Small vane that tells a slider when it is home, by breaking a light beam. It works above acid samples; 600 a year. Origin on the slider's lead screw, at its sample tube; x forward, y right, z up, mm. The slider's underside is at z -14, with a pilot for a 2.9 tapping screw at x -10.5, y -6.5, and two pegs, 1.8 across and 1.2 long, at x -16 and -5.5, y -9. The slider's boss fills the space above as far as y -2.5.

The sensor is fixed behind. Its slot is 3 wide, centred on y -1.5, with the floor at z -16.5 and the beam at z -11.5. When the slider reaches its rear stop, the beam is at x -43; it must be broken shortly before that. An arm passes overhead with its underside at z -7.5. The only load is the vane's own weight.

The foot has to lie flat under the slider while the blade stands upright in a 3 mm slot, so one square fold does it. Stainless, 0.91 mm thick, leaves about 1 mm on each side of the blade and needs no coating against dilute nitric acid.

The blade stands at y -1.5, just past the slider's boss, and runs back to x -46.5. It meets the beam 3.5 mm before the stop. Behind the foot it deepens to z -16 to -9: that covers the beam, stays 0.5 mm off the slot's floor and 1.5 mm under the arm.

One screw would let a blade this long swing into the sensor. Two 1.9 mm holes over the pegs fix its direction, and the 3.2 mm screw hole only clamps. A rounded notch ends the fold, so the sheet does not tear where the blade runs on past it.

The part in CadQuery (millimetres):

```python
"""Vane. Points back into the home sensor's slot; two pegs clock it."""

import math

import cadquery as cq

THIN = 0.91
ARM_Y = 4
Y_SENSOR_AT = (12.5, 2.5, 9)
BOSS_Z = (-14, 15)
BACK_Y = (-11.7, -7.7)
VANE_SCREW = (-10.5, -6.5)
VANE_X = (-46.5, -21, -19, -3.5)
VANE_Z = (-16, -9)
VANE_PEGS = [(x, -9) for x in (-16, -5.5)]
PEG_D = 1.8
VANE_RELIEF = (-8, -6, -11.5)


def fold(y, z, length, t):
    """A square bend in sheet, about an axis along x through y and z, from the foot up to the blade."""
    r, s = 2 * t, math.sqrt(0.5)
    return (
        cq.Workplane("YZ", origin=(0, y, z))
        .moveTo(0, -r)
        .threePointArc((r * s, -r * s), (r, 0))
        .lineTo(t, 0)
        .threePointArc((t * s, -t * s), (0, -t))
        .close()
        .extrude(length)
    )


tip, step, root, front = VANE_X
blade, under = Y_SENSOR_AT[1] - ARM_Y, BOSS_Z[0] - THIN
back, bend_y, bend_z = BACK_Y[0] + 0.7, blade - 1.5 * THIN, under + 2 * THIN

foot = (
    cq.Workplane("XY", origin=(0, 0, under))
    .polyline(
        [
            (root, back),
            (front, back),
            (front, blade - 2.5),
            (VANE_RELIEF[0], blade - 2.5),
            (VANE_RELIEF[0], bend_y),
            (root, bend_y),
        ]
    )
    .close()
    .extrude(THIN)
    .edges("|Z")
    .edges("<Y")
    .fillet(1.5)
    .faces(">Z")
    .workplane(origin=(0, 0, 0))
    .pushPoints([VANE_SCREW])
    .hole(3.2)
    .faces(">Z")
    .workplane(origin=(0, 0, 0))
    .pushPoints(VANE_PEGS)
    .hole(PEG_D + 0.1)
)

bend = fold(bend_y, bend_z, VANE_RELIEF[0] - root, THIN).translate((root, 0, 0))

relief = (
    cq.Workplane("XY")
    .box(VANE_RELIEF[1] - VANE_RELIEF[0], 2 * THIN, VANE_RELIEF[2] - under)
    .edges("|Y")
    .fillet(0.9)
    .translate((sum(VANE_RELIEF[:2]) / 2, blade, (under + VANE_RELIEF[2]) / 2))
)
vane = (
    cq.Workplane("XZ", origin=(0, blade, 0))
    .polyline(
        [
            (tip, VANE_Z[0]),
            (step, VANE_Z[0]),
            (step, bend_z),
            (front, bend_z),
            (front, VANE_Z[1]),
            (tip, VANE_Z[1]),
        ]
    )
    .close()
    .extrude(THIN / 2, both=True)
    .cut(relief)
)

result = foot.union(bend).union(vane)
```
